This is the floor on the left of a tunnelling machine, where the driver sits and the pump stands. Positions are x out from the machine's centreline and y forward from its rear bumper.

1. It lies on cross members centred at y = 600, 1260, 1620, 2140, 2850 and 3600. The longest clear span is 630 mm.
2. The frame side's outer face is at x = 247 and rises past the floor at the front. The machine's side is at x = 1000.
3. A cable reel of 460 mm radius, centred at y = 780, hangs below floor level outside x = 885.
4. A cylinder 101 mm across, with ports 62 mm forward of its axis, goes up through the floor at (740, 1440) and swings 15 mm fore and aft.
5. A 140 mm square post passes at (450.5, 3000).
6. Hoses need a way of 150 × 200 at (380, 2500).
7. A 1.2 kN man may stand anywhere.

Thirty a year.

Everything here can be cut in one flat plate, so I laser-cut the floor from 5 mm S355 and weld it to the cross members. A man in the middle of the 630 mm span, carried by a strip 300 mm wide with free ends, gives about 150 MPa.

The inner edge stands at x = 250, 3 mm off the frame side. The rear outer corner is cut away from x = 790 outward and back from y = 1240, which clears the reel by about 95 mm inboard.

The cylinder's hole is 150 × 180: 24 mm at each side and 28 mm in front of the ports. The post's window is 143 mm square. A 140 mm hollow section may come about 1.1 mm over size, so with a closer window, of 0.4 mm play, the floor might not go down over it. Floor and post are welded together, and the weld can still bridge 1.5 mm a side. The hose way is 160 × 220 with 30 mm corners.

The model, in CadQuery:

```python
"""Left deck, seen from above. x runs to the machine's right, so the brief's distances out from the centreline are negative here; z = 0 is the underside."""

import cadquery as cq

POST_PLAY = 3  # a 140 hollow section may come 1.1 over size
CROSS_Y = (3000, 3600)
HALF_WIDTH, DECK_X, DECK_Y, DECK_T, REEL_BAY = 1000, 250, (560, 3690), 5, (790, 1240)
SLEW_POST = (140, 140, 8)
SLEW_X = 450.5
JACK_X = 740
JACK_RAM_Y = 1440
JACK_HOLE = (150, 180)
DECK_WAY = (380, 2500)


def window(w, h, r, centre):
    return cq.Workplane("XY").center(*centre).rect(w, h).extrude(DECK_T).edges("|Z").fillet(r)


side = -1

rear, front = DECK_Y
edge = [(REEL_BAY[0], rear), REEL_BAY, (HALF_WIDTH, REEL_BAY[1])]
outline = [(side * x, y) for x, y in [(DECK_X, rear), *edge, (HALF_WIDTH, front), (DECK_X, front)]]

plate = (
    cq.Workplane("XY")
    .polyline(outline)
    .close()
    .extrude(DECK_T)
    .cut(window(*JACK_HOLE, 30, (side * JACK_X, JACK_RAM_Y)))
    .cut(window(SLEW_POST[0] + POST_PLAY, SLEW_POST[1] + POST_PLAY, 2 * SLEW_POST[2], (side * SLEW_X, CROSS_Y[0])))
    .cut(window(160, 220, 30, (side * DECK_WAY[0], DECK_WAY[1])))
)

result = plate
```
